The deck of an orchard lift is bolted to the frame that carries it at four places, and this part is the foot at each: 160 a year.

Take x from the machine's middle, and z = 0 at the bolts' height. Two M12 bolts at x = 332 and 392 go through the carrying frame's upright face, which is flat from z = −43 to 37 and ends at x = 412. At each bolt a shim of about 3 mm lies between, 40 mm wide and 56 mm high, with the bolt through its middle. On your outer side stand two upright brackets, 8 mm thick, with their middles at x = 304 and 364; they are welded on from z = −34 upward and lead to the deck's rail.

In the worst case one foot takes 5.5 kN downward, acting 22 mm outside its back face. Both frames are welded, so the holes won't meet exactly. Sockets must reach the bolt heads beside the brackets. It gets wet and is washed.

Friction carries the load, not the bolts' shanks. Two M12 bolts of class 8.8 clamp with about 40 kN each; at a friction of 0.15 that holds 12 kN against 5.5. The holes can therefore be generous, and 14 mm absorbs the scatter of both welded frames.

The load's offset gives 5,500 × 22 = 121 N m. The plate bears only on the shims, whose lower edges lie 28 mm below the bolts. Over these 28 mm the moment adds 4.3 kN of pull to the pair of bolts, which is little beside their clamping force.

The rest is a rectangle of 8 mm S355, as thick as the brackets that are welded to it. It measures 120 × 76 mm, reaches past both brackets for their welds, and ends flush with the carrying frame at x = 412. Each bolt stands 24 mm or more from the nearest bracket's face, enough for a socket. Laser cutting gives outline and holes in one go, and the part is coated with the deck.

CAD program (CadQuery, mm):

```python
"""Deck shoe.

Drawn about its middle, which lies at x = 352 and z = 0 in the brief; SHOE_Z counts from the ground, where the bolts are at 1474."""

import cadquery as cq

CLEAR = {3: 3.2, 5: 5.5, 6: 6.6, 8: 9, 10: 11, 12: 13.5, 16: 17.5}  # clearance holes
BRACKET_T = 8
BRACKET_BOLT_XS = (332, 392)
SHOE_X, SHOE_Z = (292, 412), (1436, 1512)


def flat(w, h, t, r=0, holes=()):
    """A rectangular plate about its middle, with holes (d, u, v)."""
    plate = cq.Workplane("XY").box(w, h, t)
    if r:
        plate = plate.edges("|Z").fillet(r)
    for d, u, v in holes:
        plate = plate.cut(cq.Workplane("XY").center(u, v).circle(d / 2).extrude(t, both=True))
    return plate


def make_deck_shoe():
    return flat(SHOE_X[1] - SHOE_X[0], SHOE_Z[1] - SHOE_Z[0], BRACKET_T, 5, [(CLEAR[12] + 0.5, x - sum(SHOE_X) / 2, 0) for x in BRACKET_BOLT_XS])


result = make_deck_shoe()
```
